Carrier tape slides with its front edge on this rail, which shifts sideways for 8 to 72 mm tape and may use 1.8 mm of edge. From the rail's top and the base's middle, the deck is 27 mm down; three necks, 11 mm wide, end 26.4 mm down at 140 and 34 mm left and 230 mm right; a wheel, 57 × 5 mm with a 21 mm hub, has its axis 405 mm left and 29.5 mm down, under a roller's 20 N. At 263 mm left an anvil, 75.4 mm long and 8 mm thick with its top 1 mm down, slides 4 mm across, tied to a cylinder below whose rods pass through the rail; at 189 mm left a fixed bar crosses level with the top. Tape enters at the right, where a table on top bears a 100 N hand; 150 a year, wiped with alcohol. Over the anvil works a 230 V heater, so the rail is earthed.

So many units meet along one straight edge that the rail is best milled in one piece, 840 × 25 × 26.4 mm. Bar of 6061 serves and needs no extrusion die; hard anodising resists the tape's rubbing. It also insulates, so the earth screw's seat and thread, in the front face 219 mm left and 21 mm down, are masked and stay bare.

- **Ledge:** 2.0 mm wide, for 1.8 mm of edge and 0.2 mm of play, in a groove 1 mm deep. At the entry it flares to 7 mm and ramps down 3 mm, so that the tape finds its way in.
- **Underside:** it rests on the necks alone, 0.6 mm above the deck, and moves without rubbing.
- **Left end:** a pocket 7 mm deep takes the wheel, and the top is 2 mm lower for the roller.
- **Anvil:** it lies in a cross way 9 mm deep and is guided by a tongue.
- **Bar:** the top is relieved by 0.3 mm to pass under it.

The weakest section is at the rods' slots, 16.9 mm high with 14.4 mm of width left. The roller causes 20 N × 150 mm / 685 mm³ = 4.4 MPa there.

CAD program (build123d, mm):

```python
"""Front rail."""

import math
from build123d import *

PITCH = {3: 0.5, 4: 0.7, 5: 0.8, 6: 1, 8: 1.25, 12: 1.75}
CLEAR = {3: 3.4, 4: 4.5, 5: 5.5, 6: 6.6}
CAP_D = {3: 5.5, 4: 7, 5: 8.5, 6: 10}
RUN = 0.04  # taken off the tongue's width, so that the anvil slides on it
DOWEL_D, DOWEL_L = 4, 16  # ISO 2338
BASE_Z = 40
BASE_H = 88
DECK_Z = BASE_Z + BASE_H
TAPE_PLAY = 0.4
HOLE_PITCH, HOLE_EDGE = 4, 1.75
TAPE_FLANGE, FRONT_FLANGE = 3, 1.8
LEDGE_W = {1: TAPE_FLANGE + TAPE_PLAY / 2, -1: FRONT_FLANGE + TAPE_PLAY / 2}
RAIL_W, RAIL_H, RAIL_X0, RAIL_X1 = 25, 27, -440, 400
RAIL_TOP = DECK_Z + RAIL_H
GROOVE_H, RAIL_LIFT = 1, 0.6
TAPE_Z = RAIL_TOP - GROOVE_H
HOLE_V = TAPE_FLANGE - HOLE_EDGE
RAIL_SCREWS_X, RAIL_SCREW_V, RAIL_SINK = (-334, -140, 15, 170, 325), 11, 5.5
RAIL_DOWELS_X = (-322, 337)
NECK_SCREWS_V = (9, 19)
TABLE_SCREWS_X, TABLE_SCREW_V = (-76, 311), 16
TABLE_EDGE_SCREWS_X, TABLE_EDGE_V = range(-120, 321, 110), 9  # countersunk; they hold the front table down under a leaning hand
LIP_X = 375
LIP_V = RAIL_W / 2
LIP_SCREWS = (-5, 5)
FLARE_X, FLARE_L, MOUTH_L, MOUTH_DROP = 389, 14, 8, 3  # the groove opens sideways and downward at its entry
HOLD_X = -347
HOLD_SCREWS = (-28, 28)
HOLD_V = 15
PRESSURE_X = -189
PRESSURE_W = 12
PRESSURE_SCREWS_V = (9, 19)
PRESSURE_ROOM = 0.3  # the front rail passes under the block
LEAD_X = -34
GUIDES_X = (-140, 230)
LOCK_SCREWS_X = (342, 358)
LOCK_SCREW_Z = 144
PINS, WHEEL_X, TAPE_T = 45, -405, 0.3
WHEEL_D = round(PINS * HOLE_PITCH / math.pi - TAPE_T, 1)
WHEEL_Z = TAPE_Z - WHEEL_D / 2
WHEEL_HUB_D = 21
WHEEL_SCREW_V = 16
WHEEL_ROOM = 7
ROLLER_ROOM = 2
GROOVE_WALLS = {side: [(x, side * v) for x, v in ((RAIL_X1, WHEEL_ROOM), (FLARE_X, WHEEL_ROOM), (FLARE_X - FLARE_L, ledge), (RAIL_X0, ledge))] for side, ledge in LEDGE_W.items()}
WHEEL_ROOM_D = WHEEL_D + 4
SHROUD_SCREWS = (-24, 24)
EXIT_GAP = 10
EXIT_FLAT = 10
EXIT_SCREWS_V = (11, 20)
EXIT_X = WHEEL_X - EXIT_GAP - EXIT_FLAT / 2
BEARING_SCREWS = (-19, 19)
BEARING_SCREW_H = 20.5
ROCK_X = -328
CRANK_R = 65
PEN_SCREWS_Z = (133.5, 141.5)
HEAD_X = ROCK_X + CRANK_R
LEAST_OVERHANG, CROSS_TRAVEL = -1.6, 4  # of each head past its rail's inner face
RAM_V = 14.5
RAM_Z = DECK_Z + 1
RAM_RODS = (-8, 8)
RAM_SCREWS = (-16.5, 16.5)
ANVIL_L = 76
ANVIL_H = 8
ANVIL_Z = TAPE_Z - ANVIL_H
SLIDE_SLOT, SLIDE_PLAY, MID_OVERHANG = 6, 0.1, LEAST_OVERHANG + CROSS_TRAVEL / 2
SLIDE_V = RAM_V - MID_OVERHANG
TONGUE_W, TONGUE_H, SLIDE_LOCK_X, SLIDE_LOCK_V = 6, 1.3, 32, 12.5
ADJUSTER_X = 29
ADJUSTER_Z = ANVIL_Z + ANVIL_H / 2
ADJUSTER_SCREWS = (-5, 5)
ADJUSTER_DROP = 15
GUIDE_X = -173
GUIDE_SCREWS_Z = (137, 147)
COUNTER_X = -124.5
COUNTER_SCREWS = (-13, 13)
COUNTER_SCREW_Z = 140
LIGHT_NOTCH_W, LIGHT_NOTCH_V = 6, 2.7
EYE_W = 16
EYE_L = 18
EYE_SCREWS = ((-5, 6), (5, 6))
EYE_ROOM = 7
EYE_CABLE_ROOM = 4
EYE_KEY_HOLE = 6.2
SENSOR_X = -91
SENSOR_Z = 138
SENSOR_SCREWS = (-8, 8)
RAIL_EARTH_X = -219
RAIL_EARTH_Z = 134
UP = Rot(0, 0, 0)
DOWN = Rot(180, 0, 0)
FRONT = Rot(90, 0, 0)
BACK = Rot(0, 0, 180) * FRONT
SINKING = (Align.CENTER, Align.CENTER, Align.MAX)


def at(way, *points):
    """Places at the points, with z turned that way."""
    return [Pos(*point) * way for point in points]


def block(x0, x1, y0, y1, z0, z1, mode=Mode.ADD):
    with Locations(((x0 + x1) / 2, (y0 + y1) / 2, (z0 + z1) / 2)):
        Box(abs(x1 - x0), abs(y1 - y0), abs(z1 - z0), mode=mode)


def drill(places, d, depth):
    with Locations(*places):
        Cylinder(d / 2, depth, align=SINKING, mode=Mode.SUBTRACT)


def tap(places, m, depth):
    """Blind threads, with the tap drill three pitches deeper."""
    drill(places, m, depth)
    drill(places, m - PITCH[m], depth + 3 * PITCH[m])


def ream(places, d, depth):
    """Blind reamed holes, drilled a little deeper."""
    pilot = (d - (0.1 if d <= 4 else 0.2)) / 2
    section = outline([(0, 0), (d / 2, 0), (d / 2, -depth), (pilot, -depth), (pilot, -depth - 1), (0, -depth - 1 - 0.6 * pilot)], Plane.XZ)
    hole = revolve(section, Axis.Z, mode=Mode.PRIVATE)
    with Locations(*places):
        add(hole, mode=Mode.SUBTRACT)


def counterbore(places, m, depth, sink):
    drill(places, CLEAR[m], depth)
    drill(places, CAP_D[m] + (0.5 if m == 3 else 1), sink)


def outline(points, plane=Plane.XY):
    """A sketch through the corners; a third number rounds that corner."""
    corners = [p[:2] for p in points]
    turn = sum(a[0] * b[1] - b[0] * a[1] for a, b in zip(corners, corners[1:] + corners[:1]))
    with BuildSketch(plane) as sketch:
        Polygon(*(corners if turn > 0 else corners[::-1]), align=None)
        for x, y, radius in (p for p in points if len(p) == 3):
            fillet(sketch.vertices().sort_by_distance((x, y, 0))[0], radius)
    return sketch.sketch


side = -1  # the front rail; the lines for side > 0 cut only the rear rail, and don't run here

bottom = -RAIL_H if side > 0 else RAIL_LIFT - RAIL_H
outward, inward = (BACK, FRONT)[::side]
wheel, adjuster, cross_way = (WHEEL_X, 0, WHEEL_Z - RAIL_TOP), HEAD_X + side * ADJUSTER_X, ANVIL_Z - RAIL_TOP
mouth = RAIL_X1 - MOUTH_L

def top(xs, v, x0=0, z=0):
    return at(UP, *[(x0 + x, side * v, z) for x in xs])

def flank_at(xs, zs, x0=0):
    return at(outward, *[(x0 + x, side * RAIL_W, z - RAIL_TOP) for x in xs for z in zs])

with BuildPart() as part:
    block(RAIL_X0, RAIL_X1, 0, side * RAIL_W, bottom, 0)
    extrude(outline([(RAIL_X0, 0), (RAIL_X1, 0), *GROOVE_WALLS[side]]), -GROOVE_H, mode=Mode.SUBTRACT)  # ledge for the tape's flange
    extrude(outline([(mouth, 0), (mouth, -GROOVE_H), (RAIL_X1, -GROOVE_H - MOUTH_DROP), (RAIL_X1, 0)], Plane.XZ), -side * WHEEL_ROOM, mode=Mode.SUBTRACT)  # ramp up to the ledge
    block(WHEEL_X - EXIT_GAP if side > 0 else RAIL_X0, WHEEL_X + 17, 0, side * RAIL_W, -ROLLER_ROOM, 0, Mode.SUBTRACT)  # room for the roller
    block(RAIL_X0, WHEEL_X + 17, 0, side * WHEEL_ROOM, bottom, 0, Mode.SUBTRACT)  # room for the wheel
    drill(at(inward, wheel), WHEEL_ROOM_D, WHEEL_ROOM)
    drill(at(inward, wheel), WHEEL_HUB_D + 3, RAIL_W)
    block(HEAD_X - 21, HEAD_X + 21, 0, side * RAIL_W, bottom, RAM_Z + SLIDE_PLAY - RAIL_TOP, Mode.SUBTRACT)  # the cylinder slides under here
    block(HEAD_X - ANVIL_L / 2, HEAD_X + ANVIL_L / 2, 0, side * RAIL_W, cross_way, 0, Mode.SUBTRACT)  # cross way of the anvil
    block(adjuster - (TONGUE_W - RUN) / 2, adjuster + (TONGUE_W - RUN) / 2, 0, side * (RAIL_W - 2), cross_way, cross_way + TONGUE_H)  # guides the anvil right under its screw
    with BuildSketch():
        with Locations(*top(RAM_SCREWS, SLIDE_V, HEAD_X, 0)):
            SlotOverall(CROSS_TRAVEL + SLIDE_SLOT - SLIDE_PLAY, SLIDE_SLOT, rotation=90)  # their ends stop the sleeves
        with Locations(*top(RAM_RODS, SLIDE_V, HEAD_X, 0)):
            SlotCenterToCenter(CROSS_TRAVEL, CLEAR[6], rotation=90)
    extrude(amount=-RAIL_H, mode=Mode.SUBTRACT)
    tap(top([-side * SLIDE_LOCK_X], SLIDE_LOCK_V, HEAD_X, cross_way), 4, 9.5)
    tap(flank_at(ADJUSTER_SCREWS, [ADJUSTER_Z - ADJUSTER_DROP], adjuster), 3, 7)
    tap(top(TABLE_SCREWS_X, TABLE_SCREW_V), 4, 9.5)
    tap(top(LIP_SCREWS, LIP_V, LIP_X) + top(HOLD_SCREWS, HOLD_V, HOLD_X), 3, 8)
    tap(flank_at(BEARING_SCREWS, [WHEEL_Z + BEARING_SCREW_H], WHEEL_X), 4, 9.5)
    tap(flank_at([RAIL_EARTH_X], [RAIL_EARTH_Z]), 3, 7)  # earth point
    if side > 0:
        counterbore(top(RAIL_SCREWS_X, RAIL_SCREW_V), 4, RAIL_H, RAIL_SINK)
        block(COUNTER_X - LIGHT_NOTCH_W / 2, COUNTER_X + LIGHT_NOTCH_W / 2, 0, LIGHT_NOTCH_V, bottom, 0, Mode.SUBTRACT)  # the counter's light rises through the sprocket holes
        pocket = [(COUNTER_X + s * (EYE_W / 2 + 1), *rest) for s, *rest in ((-1, 0), (1, 0), (1, EYE_L + 1, 3), (-1, EYE_L + 1, 3))]
        extrude(outline(pocket, Plane.XY.offset(bottom)), EYE_ROOM, mode=Mode.SUBTRACT)  # room for the emitter
        block(COUNTER_X - LIGHT_NOTCH_W / 2, COUNTER_X + LIGHT_NOTCH_W / 2, 0, RAIL_W, bottom, bottom + EYE_CABLE_ROOM, Mode.SUBTRACT)  # and for its cable
        drill(at(UP, *[(COUNTER_X + x, HOLE_V + v) for x, v in EYE_SCREWS]), EYE_KEY_HOLE, RAIL_H)  # its screws come out here, and it slides out into the open track
        tap([p for v in PRESSURE_SCREWS_V for p in top([PRESSURE_X], v)], 3, 6.5)
        tap([p for v in EXIT_SCREWS_V for p in top([EXIT_X], v)], 3, 5.5)
        tap(at(DOWN, *[(WHEEL_X + x, WHEEL_SCREW_V, bottom) for x in SHROUD_SCREWS]), 3, 7)
        ream(at(DOWN, *[(x, RAIL_SCREW_V, bottom) for x in RAIL_DOWELS_X]), DOWEL_D, DOWEL_L / 2)
        tap(flank_at([HEAD_X], PEN_SCREWS_Z) + flank_at([GUIDE_X], GUIDE_SCREWS_Z), 4, 9.5)
        tap(flank_at(COUNTER_SCREWS, [COUNTER_SCREW_Z], COUNTER_X) + flank_at(SENSOR_SCREWS, [SENSOR_Z + 5], SENSOR_X), 3, 7)
    else:
        counterbore([p for v in NECK_SCREWS_V for p in top((*GUIDES_X, LEAD_X), v)], 4, RAIL_H, RAIL_SINK)
        block(PRESSURE_X - PRESSURE_W, PRESSURE_X + PRESSURE_W, 0, -RAIL_W, -PRESSURE_ROOM, 0, Mode.SUBTRACT)
        tap(top(TABLE_EDGE_SCREWS_X, TABLE_EDGE_V), 4, 11)
        tap(flank_at(LOCK_SCREWS_X, [LOCK_SCREW_Z]), 4, 9.5)

result = part.part
```
